This plate closes the front of a robot joint's reducer and locates the arm link on it. Datum: the front face of the reducer's output ring, with the link ahead of it.

- Output ring: 135 mm across, 17 mm long, bore 103 mm. Four M5 threads on a 122 mm circle, from 0° in 90° steps, for low-head screws (DIN 7984, head 8.5 × 3.5 mm).
- Link: 141 mm H7 recess. Sixteen M6 bolts on the same circle, from 11.25° in 22.5° steps, pass through into the reducer and carry 762 N m by friction.
- Fixed housing ring begins 18 mm behind the datum.
- A fast rotor turns 2 mm behind the datum, inside 100 mm diameter, in grease that must not leak.
- A cable tube sits flush with the link face: flange 48.8 × 2 mm, shank 32 mm; six M2.5 × 5 countersunk screws on 40 mm from 78.75°, set with medium threadlocker. Its O-ring lies 3 to 5 mm behind the link face.
- Quantity: 300 yearly.

The bolts clamp the plate between link and output ring, so it works in compression and 6061-T6 is enough. It is turned with both pilots and the ring's seat in one chucking, which keeps the link true to the reducer; milling adds the holes and the O-ring groove.

A thickness of 5.7 mm covers the tube's O-ring, which ends 5 mm behind the face, and leaves 3.7 mm of thread for the tube's screws. An 8 mm skirt with a 3 mm wall centres the plate on the output ring and stops 10 mm short of the fixed ring.

Four counterbored M5 holes hold the plate until the link is fitted. Only 1.9 mm is left under those heads, so they are not meant for the working torque.

A face groove for a 106 × 2 mm O-ring lies inside the bolt circle. The tube's six screw holes run through into the grease, so the threadlocker on those screws must seal them. A 1.5 mm deep recess gives the grease room ahead of the rotor.

CAD program (CadQuery, mm):

```python
"""Output plate. z = 0 is the link face, 5.7 mm ahead of the brief's datum; z points toward the reducer."""

import cadquery as cq

EDGE = 0.5  # chamfers and lead-ins
BREAK = 0.3  # seams and hole mouths
ROOT = 0.4  # radius in turned corners
WIDE_FIT = 0.06  # play of a pilot of 100 and over, H7/f6
CLEAR = {1.6: 1.8, 2: 2.2, 2.5: 2.9, 3: 3.4, 4: 4.5, 5: 5.5, 6: 6.6}
CORD, GROOVE_W, GROOVE_DEPTH = 2, 2.7, 1.5  # O-ring face grooves, ISO 3601-2
PLATE_D, OUTPUT_PCD, OUTPUT_HOLES, OUTPUT_HOLE_D = 141, 122, 16, 6.5  # output: h7 pilot, M6
OUTPUT_START = 180 / OUTPUT_HOLES
SPLINE_D = 135
PLATE_L, PLATE_EDGE = 13.7, 0.8
PLATE_T, TUBE_FLANGE_T = 5.7, 2
PLATE_SCREWS = 4
PLATE_SINK_D = 9.5
PLATE_SINK = 3.8
GREASE_ID, GREASE_OD, GREASE_DEPTH = 56, 102, 1.5  # room for grease in front of the fast rotor
PLATE_ORING = 106
TUBE_FLANGE_D = 49
TUBE_SCREWS = 6
TUBE_PCD = 40
TUBE_PILOT_D = 32
FRONT = cq.Plane(origin=(0, 0, 0), xDir=(1, 0, 0), normal=(0, 0, -1))
BACK = cq.Plane(origin=(0, 0, PLATE_T), xDir=(1, 0, 0), normal=(0, 0, 1))


def groove_diameters(oring):
    """Inside and outside of the face groove for an O-ring of that bore."""
    return oring + CORD - GROOVE_W, oring + CORD + GROOVE_W


def ring(bore, outside, front, back):
    return (
        cq.Workplane("XY")
        .workplane(offset=front)
        .circle(outside / 2)
        .circle(bore / 2)
        .extrude(back - front)
    )


plate_r = PLATE_D / 2
spline_r = (SPLINE_D + WIDE_FIT) / 2
pilot_r = TUBE_PILOT_D / 2
flange_r = TUBE_FLANGE_D / 2

plate = (
    cq.Workplane("XZ")
    .moveTo(flange_r + BREAK, 0)
    .lineTo(plate_r - PLATE_EDGE, 0)
    .lineTo(plate_r, PLATE_EDGE)
    .lineTo(plate_r, PLATE_L - BREAK)
    .lineTo(plate_r - BREAK, PLATE_L)
    .lineTo(spline_r + EDGE, PLATE_L)
    .lineTo(spline_r, PLATE_L - EDGE)
    .lineTo(spline_r, PLATE_T + ROOT)
    .tangentArcPoint((-ROOT, -ROOT))
    .lineTo(pilot_r + BREAK, PLATE_T)
    .lineTo(pilot_r, PLATE_T - BREAK)
    .lineTo(pilot_r, TUBE_FLANGE_T + EDGE)
    .lineTo(pilot_r + EDGE, TUBE_FLANGE_T)
    .lineTo(flange_r - ROOT, TUBE_FLANGE_T)
    .tangentArcPoint((ROOT, -ROOT))
    .lineTo(flange_r, BREAK)
    .close()
    .revolve(360, (0, 0, 0), (0, 1, 0))
    .cut(ring(GREASE_ID, GREASE_OD, PLATE_T - GREASE_DEPTH, PLATE_T))
    .cut(ring(*groove_diameters(PLATE_ORING), PLATE_T - GROOVE_DEPTH, PLATE_T))
)

# output holes, then the sunk plate screws
plate = (
    plate.copyWorkplane(cq.Workplane(FRONT))
    .polarArray(OUTPUT_PCD / 2, OUTPUT_START, 360, OUTPUT_HOLES)
    .cskHole(OUTPUT_HOLE_D, OUTPUT_HOLE_D + 2 * EDGE, 90, PLATE_T)
    .polarArray(OUTPUT_PCD / 2, 0, 360, PLATE_SCREWS)
    .cskHole(PLATE_SINK_D, PLATE_SINK_D + 2 * EDGE, 90, PLATE_SINK)
    .polarArray(OUTPUT_PCD / 2, 0, 360, PLATE_SCREWS)
    .hole(CLEAR[5], PLATE_T)
)

# tube screws
plate = (
    plate.copyWorkplane(cq.Workplane(BACK))
    .polarArray(TUBE_PCD / 2, 90 - OUTPUT_START, 360, TUBE_SCREWS)
    .hole(2.5, PLATE_T)
)

result = plate
```
